- Job: closes the front of a wheel motor and carries the rotor's front bearing, between the motor and a strain-wave reducer.
- Datum: the reducer's face, z = 0; z runs toward the motor.
- Reducer: 85 outside. Its input hub, 25.1 diameter, stands 5.2 past its face.
- Motor housing: face at z = 14, with a 60.05 bore for the stator. The windings, 55 outside, begin at z = 17.
- Bearing: 12 x 24 x 6, from z = 8 to 14, pushed in from the motor side. It must line up with the rear bearing 53 behind, which is true to the stator's bore.
- A ring held by three M3 screws on a 33 circle keeps the bearing in.
- Twelve M4 screws on a 75 circle clamp the whole stack in an 85 bore.
- Loads: 3.8 N m motor reaction, about 130 N thrust.
- Inside a sealed drive; the reducer's side is greased.
- 4 a year.

Alignment of the two rotor bearings decides this part. I turn it from 6061 and put the bearing seat and a locating spigot on the same side, so both can be cut in one clamping. The spigot is 60.03 in the stator's 60.05 bore and 2 high, which stops 1 short of the windings. The bearing seat is 23.99 and 6 deep, and ends at a lip 1.8 thick with a 21 opening.

The body fills the 14 between reducer and housing, with a rim of 84.98 for the 85 bore. On the reducer's side a 66 recess, 6.2 deep, clears the input hub by 1. That leaves a 7.8 plate in the middle, enough for three M3 threads right through.

Twelve 4.5 holes pass the clamping screws. They sit in the full-depth rim, with 2.25 of metal between each hole and the recess.

CAD program (FreeCAD, mm):

```python
"""Motor shield. Its spigot in the stator's seat lines up the two rotor bearings.

Here the reducer's face lies at z = -72, and z runs away from the motor, against the brief's."""

import FreeCAD as App
import Part
from FreeCAD import Vector

CLEAR = {2.5: 2.9, 3: 3.4, 4: 4.5, 5: 5.5, 6: 6.6, 8: 9, 10: 11}
BEARING_FIT = 0.01
STRAIN_WAVE_CUP_OD = 85  # circular spline outer diameter, h7
STRAIN_WAVE_CUP_W = 10  # circular spline width
STRAIN_WAVE_CUP_PCD = 75  # its bolt circle
STRAIN_WAVE_CUP_N = 12  # its screws, class 12.9; some makers drill 16 from size 17 up
STRAIN_WAVE_CUP_P = 5.2  # how far the input hub stands above the circular spline
SPLINE_Z = -62
CUP_ROOM = 66
SPLINE_D = STRAIN_WAVE_CUP_OD
SPLINE_W = STRAIN_WAVE_CUP_W
GENERATOR_Z = SPLINE_Z - SPLINE_W - STRAIN_WAVE_CUP_P
ROTOR_BEARING, ROTOR_BEARING_Z = (12, 24, 6), (-86, -139)
RETAINER_PCD = 33
RETAINER_T = 1.5
STATOR_D = 60
MOTOR_FLANGE_Z = -91
MOTOR_PILOT = SPLINE_D - 0.02
STATOR_SEAT = STATOR_D + 0.05


def ring(pcd, count, z=0, start=0):
    """Places evenly spaced on a bolt circle."""
    return [App.Rotation(Vector(0, 0, 1), start + 360 * k / count).multVec(Vector(pcd / 2, 0, z)) for k in range(count)]


def lathe(profile):
    """Revolves corners (diameter, z) or (diameter, z, chamfer) about Z."""
    corners = []
    for before, corner, after in zip([profile[-1], *profile], profile, [*profile[1:], profile[0]]):
        p = Vector(corner[0] / 2, 0, corner[1])
        if len(corner) > 2:
            for q in (before, after):
                corners.append(p + (Vector(q[0] / 2, 0, q[1]) - p).normalize() * corner[2])
        else:
            corners.append(p)
    face = Part.Face(Part.makePolygon([*corners, corners[0]]))
    return face.revolve(Vector(0, 0, 0), Vector(0, 0, 1), 360)


def drilled(places, d, depth):
    """Holes that go up from the places."""
    return [Part.makeCylinder(d / 2, depth, place) for place in places]


SPLINE_BOLTS = ring(STRAIN_WAVE_CUP_PCD, STRAIN_WAVE_CUP_N, MOTOR_FLANGE_Z, 15)
RETAINER_BOLTS = ring(RETAINER_PCD, 3, ROTOR_BEARING_Z[0] - RETAINER_T)

front, back = SPLINE_Z - SPLINE_W, ROTOR_BEARING_Z[0]
seat, width, spigot = ROTOR_BEARING[1] - BEARING_FIT, ROTOR_BEARING[2], STATOR_SEAT - 0.02
shield = lathe([(seat, back, 0.5), (spigot - 8, back), (spigot - 8, back - 2), (spigot, back - 2, 0.3), (spigot, back), (MOTOR_PILOT, back, 0.5), (MOTOR_PILOT, front, 0.5), (CUP_ROOM, front),
                (CUP_ROOM, GENERATOR_Z - 1), (seat - 3, GENERATOR_Z - 1), (seat - 3, back + width), (seat, back + width)])
shield = shield.cut(drilled(SPLINE_BOLTS, CLEAR[4], 40) + drilled(RETAINER_BOLTS, 3, 12))

result = shield
Part.show(result)
```
